This cover closes one end of a slide's 32 mm air barrel, feeds and cushions it, and carries the slide on its base. From the joint face, with x across, y outward and z up from the base, the bore is at z 26; M5 threads are at (±13.5, 42) and (0, 5.5), a 4 mm dowel at (-26.5, 6), and 5 mm air passages at (±20, 14). M8 base screws enter at x ±25.5, y 29. The line at x -20 feeds this bore; both lines need R 1/8 ports. It also holds a hollow cushion boss with a 13.8 mm shank, an M5 x 0.5 needle, the 11.9 mm wide end of a seal belt reaching 8 mm in, and a 16 mm dust band lying at z 47. A 23 mm wide head plate holds the band down, with M3 screws at x ±7, y 22; a belt clamp holds the belt by a 2.4 mm peg at x 0, y 4. Proof pressure is 1.2 MPa, or 965 N on the screws. We make 3,000 a year; our thick castings are porous and cannot be impregnated.

Air passages cross this block in every direction, so any pore may leak. I mill it from 6061-T6 stock, 64 x 49 mm and 43 mm long, not from a casting.

A 31.9 mm spigot centres it in the bore and carries the gasket's groove: 1.5 mm of room for a 2 mm cord. Three M5 screws hold 965 N; the lower one takes the most, 965 × 16 / 36.5 = 423 N. The dowel's hole fixes the cover's angle, so passages and belt pocket line up.

The upper ports at z 33.5 belong to the bore's own line. A 4 mm drilling slants at 22 degrees from the boss's seat to them. Trapped cushion air has a separate way: a 4 mm hole from the spigot's face, a 3 mm cross hole and the needle's 3 mm seat. Short, narrow drillings keep the cushion's dead volume small.

The belt lies on a saddle that continues the bore's circle. The band lies on a milled bed at z 47.

The model, in build123d:

```python
"""Head cover far."""

import math
from build123d import *

M3 = (3, 0.5)
M8 = (8, 1.25)
M5_fine = (5, 0.5)
Rp1_8, Rp1_16 = (9.728, 0.907), (7.723, 0.907)
pipe_drills = {Rp1_8: 8.6, Rp1_16: 6.6}  # their tap drills to DIN 336
M5_clear = 5.5
barrel_w = 64
barrel_top = 47
bore_d, bore_z = 32, 26  # sized to H9 after slitting
passage_x, passage_z, passage_d = 20, 14, 5
cover_screws = [(-13.5, 42), (13.5, 42), (0, 5.5)]
dowel_x = -26.5
dowel_z = 6
dowel_d = 4
dowel_depth = 7
dowel_play = 0.03
dowel_lead_in = 0.4
anchor_y = 4
anchor_d = 2.5
band_w = 16
band_t = 0.15
band_top = barrel_top + band_t
cover_length, cover_h, cover_corner, cover_edge = 37, 49, 2, 0.4
spigot_d, spigot_length = 31.9, 6
gasket_groove_d, gasket_groove_w, gasket_y = 29, 2.6, -2.9
mount_x, mount_y, mount_d, mount_cbore, mount_cbore_depth = 25.5, 29, 6.8, 11, 6.5
mount_tap_depth = 16
port_y, port_zs = 18, (18, 33.5)
port_depth, port_tap_depth = 10, 7.5
sole_port_depth, sole_port_tap_depth = 8.5, 7
riser_d, link_d, link_angle = 5.5, 4, 22
face_ring_d, face_ring_depth = 8.6, 1.15
needle_x, needle_y, needle_well_d, needle_well_depth = 22, 9, 9, 3.5
cover_cbore_d, cover_cbore_depth = needle_well_d, 12
needle_seat_z = {True: 29, False: 23.5}  # far and near cover
needle_bore_d, needle_seat_d, needle_chamber_d = 7, 3, 4.5
needle_bore_z, needle_tap_z = 38.5, 32  # both run on past the shut needle, so that only its cone seats, and lie clear of the upper port
needle_lead_in = 8
ball_d, ball_depth = 5, 5.3
bleed_d, bleed_ball_d, bleed_ball_depth, bleed_rise = 2.5, 3, 3.3, 2
throttle_d, throttle_x, cushion_port_d = 3, 11, 4  # the cushion's way to its needle; their crossing is deburred through the wider port
cushion_port_depth = spigot_length + needle_y + throttle_d / 2 + 0.5
ball_grip = 0.03
boss_bore = 6.8
boss_seat_d, boss_seat_depth, boss_seat_lead_in = 14, 7.5, 0.4
boss_nose = 1.5
boss_recess_d = 11.8
boss_foot = boss_seat_depth + boss_nose
wire_depth = 1.85
wire_groove_d = 15
wire_groove_w = 1.1
throat_depth = 12  # the boss's bore, carried on into the cover
pocket_w, pocket_length, anchor_depth = 12.6, 10, 3.5  # for the belt's end and its clamp
saddle_cut = 3.2  # the arched slot that clears this pocket's corners for the belt's lips
band_bed_length, anvil_end, bed_corner = 19, 15, 2.5  # the milled bed on which the band's end is nipped
rib_room_w, rib_room_length, rib_room_z = 7, 32, 46
joint_slot_x, joint_slot_w, joint_slot_zs, joint_slot_depth = 28.4, 3.2, (3, 28), 4.4  # in the joint face, open to the barrel's recess
plate_w = 23
plate_screw_x, plate_screw_y = 7, 22
plate_tap_depth = 5.5
rib_depth = 0.8
plate_z = band_top + rib_depth
plate_draw, heel_y = 0.15, 33  # the plate lies on the band and on a heel, and stands so far clear at its screws
plate_bed_z = plate_z - plate_draw
X, Y, Z = Vector(1, 0, 0), Vector(0, 1, 0), Vector(0, 0, 1)
ENDS = (1, -1)


def across(y):
    """The plane of a cross-section at y: x to the right, z up; it faces -y."""
    return Plane.XZ.offset(-y)


def window(a0, a1, b0, b1, mode=Mode.ADD, radius=0):
    """A rectangle between two pairs of edges, in the open sketch."""
    with Locations(((a0 + a1) / 2, (b0 + b1) / 2)):
        if radius:
            RectangleRounded(abs(a1 - a0), abs(b1 - b0), radius, mode=mode)
        else:
            Rectangle(abs(a1 - a0), abs(b1 - b0), mode=mode)


def turned(outline, at=(0, 0, 0), along=Z):
    """A solid of revolution from (radius, length) corners."""
    plane = Plane(at, z_dir=along)
    corners = [plane.from_local_coords((r, 0, z)) for r, z in outline]
    return Solid.revolve(Face(Wire.make_polygon(corners)), 360, Axis(at, along))


def drill(at, along, d, depth, point=118):
    """A hole in the open part, at full diameter to its depth; point 180 gives a flat floor."""
    tip = d / 2 / math.tan(math.radians(point / 2)) if point < 180 else 0
    add(turned([(0, -0.5), (d / 2, -0.5), (d / 2, depth), (0, depth + tip)], at, along), mode=Mode.SUBTRACT)


def tap_drill(thread):
    return pipe_drills.get(thread, round(thread[0] - thread[1] + 1e-6, 1))


def tapped(at, along, thread, depth, drilled):
    drill(at, along, tap_drill(thread), drilled)
    drill(at, along, thread[0], depth, 180)


def countersink(at, along, d, depth):
    """A lead-in of 45 degrees at the mouth of a hole in the open part."""
    add(turned([(0, 0), (d / 2 + depth, 0), (d / 2, depth), (0, depth)], at, along), mode=Mode.SUBTRACT)


def cover_plan():
    with BuildSketch() as plan:
        window(-barrel_w / 2, barrel_w / 2, 0, cover_length)
        fillet(plan.vertices().group_by(Axis.Y)[-1], cover_corner)
    return plan.sketch


def saddle_ends():
    """The middles of the two round ends of the arched slot in the belt's pocket, as (x, height above the bore's axis)."""
    turn, r = math.asin(pocket_w / bore_d), (bore_d + saddle_cut) / 2
    return [(way * r * math.sin(turn), r * math.cos(turn)) for way in ENDS]


def belt_pocket():
    """The belt's end lies on a saddle that carries on the bore's circle."""
    right, left = saddle_ends()
    with BuildSketch() as pocket:
        window(-pocket_w / 2, pocket_w / 2, bore_d / 4, cover_h - bore_z)
        Circle((bore_d + saddle_cut) / 2, mode=Mode.SUBTRACT)
        with BuildLine(mode=Mode.PRIVATE):
            arch = ThreePointArc(right, (0, (bore_d + saddle_cut) / 2), left)
        SlotArc(arch, saddle_cut)
    return Pos(0, bore_z) * pocket.sketch


def cover_beds():
    """The milled floors under the head plate, as width, end and height: its heel, the relief at its screws, and the band's bed."""
    return [(plate_w + 0.4, cover_length + 5, plate_z), (plate_w + 0.4, heel_y, plate_bed_z), (band_w + 0.4, band_bed_length, barrel_top)]


def cover_ports():
    """Mouth and direction of the Rp 1/8 ports: two on the side, two on the end, one at the back."""
    return [*[((barrel_w / 2, port_y, z), -X) for z in port_zs], *[((0, cover_length, z), -Y) for z in port_zs], ((-barrel_w / 2, port_y, port_zs[1]), X)]


def cover_link(far):
    """The slanted drilling from the cushion boss to the cover's own line: start, direction, depth."""
    rise = math.radians(link_angle) * (1 if far else -1)
    along = Vector(0, math.cos(rise), math.sin(rise))
    depth = (port_y + spigot_length) / math.cos(rise)
    return Vector(0, port_y, port_zs[far]) - along * depth, along, depth


far = True

# A die casting of this outline is either too thick to freeze sound or too thin at its air ways; cut from a sawn extrusion, which has no pores
plan, pocket, seat = cover_plan(), belt_pocket(), needle_seat_z[far]
with BuildPart() as cover:
    extrude(plan, cover_h)
    chamfer(cover.edges().group_by(Axis.Z)[-1].filter_by_position(Axis.Y, 1, cover_length), cover_edge)
    extrude(across(0) * pocket, pocket_length, dir=Y, mode=Mode.SUBTRACT)
    with BuildSketch(across(0)):
        with Locations((joint_slot_x, sum(joint_slot_zs) / 2)):
            SlotOverall(joint_slot_zs[1] - joint_slot_zs[0], joint_slot_w, rotation=90)
    extrude(amount=joint_slot_depth, dir=Y, mode=Mode.SUBTRACT)
    # Spigot and gasket groove
    r, g, w = spigot_d / 2, gasket_groove_d / 2, gasket_groove_w / 2
    spigot = [(0, 0), (r, 0), (r, gasket_y + w), (g, gasket_y + w), (g, gasket_y - w), (r, gasket_y - w),
              (r, 0.5 - spigot_length), (r - 0.5, -spigot_length), (0, -spigot_length)]
    add(turned(spigot, (0, 0, bore_z), Y))
    # Seat of the cushion boss, with the groove of its snap ring
    r, g, w = boss_seat_d / 2, wire_groove_d / 2, wire_groove_w / 2
    bore = [(0, 0), (r + boss_seat_lead_in, 0), (r, boss_seat_lead_in), (r, wire_depth - w), (g, wire_depth - w), (g, wire_depth + w),
            (r, wire_depth + w), (r, boss_seat_depth), (0, boss_seat_depth)]
    add(turned(bore, (0, -spigot_length, bore_z), Y), mode=Mode.SUBTRACT)
    drill((0, -spigot_length, bore_z), Y, boss_recess_d, boss_foot, 180)
    drill((0, -spigot_length, bore_z), Y, boss_bore, throat_depth)
    # The dowel's hole, the beds under the head plate, and the hole for the belt clamp's peg
    drill((dowel_x, 0, dowel_z), Y, dowel_d + dowel_play, dowel_depth)
    countersink((dowel_x, 0, dowel_z), Y, dowel_d + dowel_play, dowel_lead_in)
    for width, end, z in cover_beds():
        with BuildSketch(Plane.XY.offset(z)):
            window(-width / 2, width / 2, -5, end, radius=bed_corner)
        extrude(amount=cover_h - z, mode=Mode.SUBTRACT)
    with BuildSketch(Plane.XY.offset(rib_room_z)):
        window(-rib_room_w / 2, rib_room_w / 2, anvil_end, rib_room_length, radius=bed_corner)
    extrude(amount=cover_h - rib_room_z, mode=Mode.SUBTRACT)
    drill((0, anchor_y, bore_z + bore_d / 2), -Z, anchor_d, anchor_depth)
    link_at, link_along, link_depth = cover_link(far)
    drill(link_at, link_along, link_d, link_depth)
    for x, z in cover_screws:
        drill((x, 0, z), Y, M5_clear, cover_length)
        drill((x, cover_length, z), -Y, cover_cbore_d, cover_cbore_depth, 180)
    for way, z in zip((1, -1), port_zs):
        # Mounting holes: ISO 4762 M6 from above, M8 from below
        drill((way * mount_x, mount_y, cover_h), -Z, mount_d, cover_h)
        drill((way * mount_x, mount_y, cover_h), -Z, mount_cbore, mount_cbore_depth, 180)
        drill((way * mount_x, mount_y, 0), Z, M8[0], mount_tap_depth, 180)
        tapped((way * plate_screw_x, plate_screw_y, plate_bed_z), -Z, M3, plate_tap_depth, plate_tap_depth + 1.5)
        # The line's passage, its riser and its Rp 1/16 port underneath
        drill((way * passage_x, 0, passage_z), Y, passage_d, port_y)
        drill((way * passage_x, 0, passage_z), Y, face_ring_d, face_ring_depth, 180)
        drill((way * passage_x, port_y, 0), Z, riser_d, z)
        tapped((way * passage_x, port_y, 0), Z, Rp1_16, sole_port_tap_depth, sole_port_depth)
        drill((0, cover_length, z), -Y, passage_d, cover_length - port_y)
    for at, along in cover_ports():
        tapped(at, along, Rp1_8, port_tap_depth, port_depth)
        if along.X:
            drill(at, along, passage_d, abs(at[0]))
    # Cushion needle and its throttle passage; two small drillings are all the dead room that the cover adds to the cushion
    well = (needle_x, needle_y, cover_h)
    drill(well, -Z, needle_well_d, needle_well_depth, 180)
    drill(well, -Z, needle_lead_in, needle_well_depth)
    for d, z in ((needle_bore_d, needle_bore_z), (M5_fine[0], needle_tap_z), (needle_chamber_d, seat)):
        drill(well, -Z, d, cover_h - z, 180)
    drill(well, -Z, needle_seat_d, cover_h - (bore_z if far else passage_z))
    mouth = (barrel_w / 2, needle_y, bore_z)
    drill(mouth, -X, throttle_d, mouth[0] - throttle_x)
    drill(mouth, -X, ball_d - ball_grip, ball_depth)
    drill((throttle_x, -spigot_length, bore_z), Y, cushion_port_d, cushion_port_depth)
    if far:
        drill((needle_x, 0, seat + bleed_rise), Y, bleed_d, port_y)
        drill((needle_x, 0, seat + bleed_rise), Y, bleed_ball_d - ball_grip, bleed_ball_depth)
    else:
        mirror(about=Plane.XZ, mode=Mode.REPLACE)

result = cover.part
```
